- This part stands on a cabinet floor and holds a closed electrical case upright, clear of the floor, so that cables can leave through its underside.
- Datum: floor level, at the middle of the case's back face.
- Case: 400 wide, 300 high, 130 deep, about 5 kg with its contents. Its underside is 145 mm above the floor.
- M5 screws come from inside the case: four at ±160 mm, 165 and 425 mm up; two more, for the rail in the case, at ±180 mm, 295 mm up. Nobody can hold a nut behind them.
- Floor: two M6 threads, 40 mm behind the case's back face, at ±160 mm.
- An earth lead (M5 lug) must connect to the part below the case.
- Load: 100 N of cable pull, 425 mm up.
- 50 a year.

A single bend does the job: a 60 mm foot on the floor and a 400 x 450 mm upright behind the case. It is laser cut from 3 mm S235, bent once and powder coated.

The cable pull decides the gauge. 100 N at 425 mm is 42.5 N·m at the bend, and across 400 mm of 3 mm sheet that is 71 MPa. Pulled backward, the foot tips on its rear edge, only 20 mm from the two floor screws, which then hold about 1,060 N each.

Six holes of 6.4 mm take M5 clinch nuts, pressed in from behind, so every screw goes in from the open case. The upright ends 25 mm above the top pair. The earth stud sits 60 mm up and 165 mm to one side, below the case, where a spanner reaches it. It is a clinch stud, pressed in from behind, and its 5 mm hole is laser cut with the others. The stud and the face round it are masked from the powder coat, so that the lug lies on bare steel.

CAD program (OpenSCAD, mm):

```openscad
// Gear plate. Stands on the floor and carries the gear case.

$fn = 96;

BASE_Z = 105;
MEDIUM = 3;
CLEAR_6 = 6.6;
CLINCH_HOLE_5 = 6.4;
GEAR_W = 400;
GEAR_H = 450;
GEAR_FOOT = 60;
DIN_Z = 400;
DIN_L = 380;
CASE_H = 300;
TERMINALS_AT = -147;
EARTH_AT = [TERMINALS_AT - 18, 60];
EARTH_D = 5;
eps = 0.5;

function pair(pitch, middle = 0) = [middle - pitch / 2, middle + pitch / 2];

function arc(centre, r, from, to, steps = 24) =
    [for (i = [0:steps])
        let (a = from + (to - from) * i / steps)
        centre + r * [cos(a), sin(a)]];

GEAR_SCREWS = [for (y = pair(GEAR_W - 80)) [-GEAR_FOOT + 20, y]];
DIN_POINTS = [for (x = pair(DIN_L - 20)) [x, 0]];
CASE_POINTS = [for (x = pair(GEAR_W - 80), y = pair(CASE_H - 40)) [x, y]];
GEAR_NUTS = [for (p = concat(DIN_POINTS, CASE_POINTS)) [p.x, DIN_Z - BASE_Z + p.y]];

// The section of a bent sheet, with an inside radius of its thickness.
module strip(foot, height, t) {
    bend = [-2 * t, 2 * t];
    polygon(concat(
        [[-foot, 0]],
        arc(bend, 2 * t, 270, 360),
        [[0, height], [-t, height]],
        arc(bend, t, 360, 270),
        [[-foot, t]]
    ));
}

// Holes through the foot, at [x, y].
module foot_holes(points, d) {
    for (p = points)
        translate([p.x, p.y, -eps])
            cylinder(d = d, h = MEDIUM + 2 * eps);
}

// Holes through the upright, at [y, z].
module upright_holes(points, d) {
    for (p = points)
        translate([-MEDIUM - eps, p.x, p.y])
            rotate([0, 90, 0])
                cylinder(d = d, h = MEDIUM + 2 * eps);
}

difference() {
    rotate([90, 0, 0])
        linear_extrude(GEAR_W, center = true)
            strip(GEAR_FOOT, GEAR_H, MEDIUM);
    foot_holes(GEAR_SCREWS, CLEAR_6);
    upright_holes(GEAR_NUTS, CLINCH_HOLE_5);
    upright_holes([EARTH_AT], EARTH_D);
}
```
